- Job: turned by a hand knob, it compresses the spring that sets a gas regulator's pressure.
- Datum: the ceiling inside the regulator's brass cap, z up, control backed fully out.
- The cap is threaded M10 × 1 from z = 0 to 13.3. Below the ceiling is a 29 mm bore.
- The spring's brass plate has its top face at z = -3.7, with a central 140° conical dimple 6 mm wide. The plate should not be dragged round.
- Above the cap the screw carries nuts, knob and washer up to z = 38.8.
- Travel is 7 mm down in 7 turns, against a force that rises to 864 N. The screw must not come out of the cap when backed off.
- Dry side, -40 to 66 °C, hand torque at most 2 N m. Quantity: 1,200 a year.

A fine thread under 864 N, a low-drag tip and a safe end stop are what matter here. The screw is turned from 303 bar, which cuts freely and runs on the brass cap without galling.

The tip is a ball of 5 mm radius on a 7 mm end. In the 140° dimple it touches on a ring only 3.4 mm across, so friction there has a short arm. With the thread, the torque is 864 N × (4.7 × 0.21 + 1.7 × 0.15) mm, about 1.1 N m.

A collar, 14 mm across and 2.5 thick, meets the cap's ceiling when the knob is backed out. It is wider than the thread, so the screw goes in from below and cannot leave upward. A relief 8.5 across and 3 long lets the thread end clear of the collar; 10 mm of thread still engages at the backed-out stop. The overall length of 45.5 leaves about 2 mm above the top nut.

The part in FreeCAD (millimetres):

```python
"""Adjusting screw. Here z = 0 is the tip of the ball end; the cap's ceiling, z = 0 in the brief, lies at z = 4.5."""

import FreeCAD as App
import Part
from FreeCAD import Vector

SCREW_D = 10
SCREW_L = 45.5
SCREW_TIP = 7
SCREW_BALL = 5
COLLAR_D = 14
COLLAR_Z = (2, 4.5)


def disc(d, z0, z1):
    return Part.makeCylinder(d / 2, z1 - z0, Vector(0, 0, z0))


def rim(piece, d, z):
    """The round edge of diameter d at height z."""
    circles = [e for e in piece.Edges if isinstance(e.Curve, Part.Circle)]
    return [e for e in circles if abs(2 * e.Curve.Radius - d) < 0.01 and (e.Curve.Center - Vector(0, 0, z)).Length < 0.01]


def crowned(d, radius, length):
    """A round whose end on z = 0 is crowned."""
    ball = Part.makeSphere(radius, Vector(0, 0, radius))
    return disc(d, 0, length).common(ball)


tip = crowned(SCREW_TIP, SCREW_BALL, COLLAR_Z[0])  # a greased ball end, which drags little on the spring
collar = disc(COLLAR_D, *COLLAR_Z)  # meets the cap's ceiling when the knob is backed out
relief = disc(SCREW_D - 1.5, COLLAR_Z[1], COLLAR_Z[1] + 3)  # thread relief
thread = disc(SCREW_D, COLLAR_Z[1] + 3, SCREW_L)
thread = thread.makeChamfer(0.7, rim(thread, SCREW_D, SCREW_L))

result = tip.multiFuse([collar, relief, thread]).removeSplitter()
Part.show(result)
```
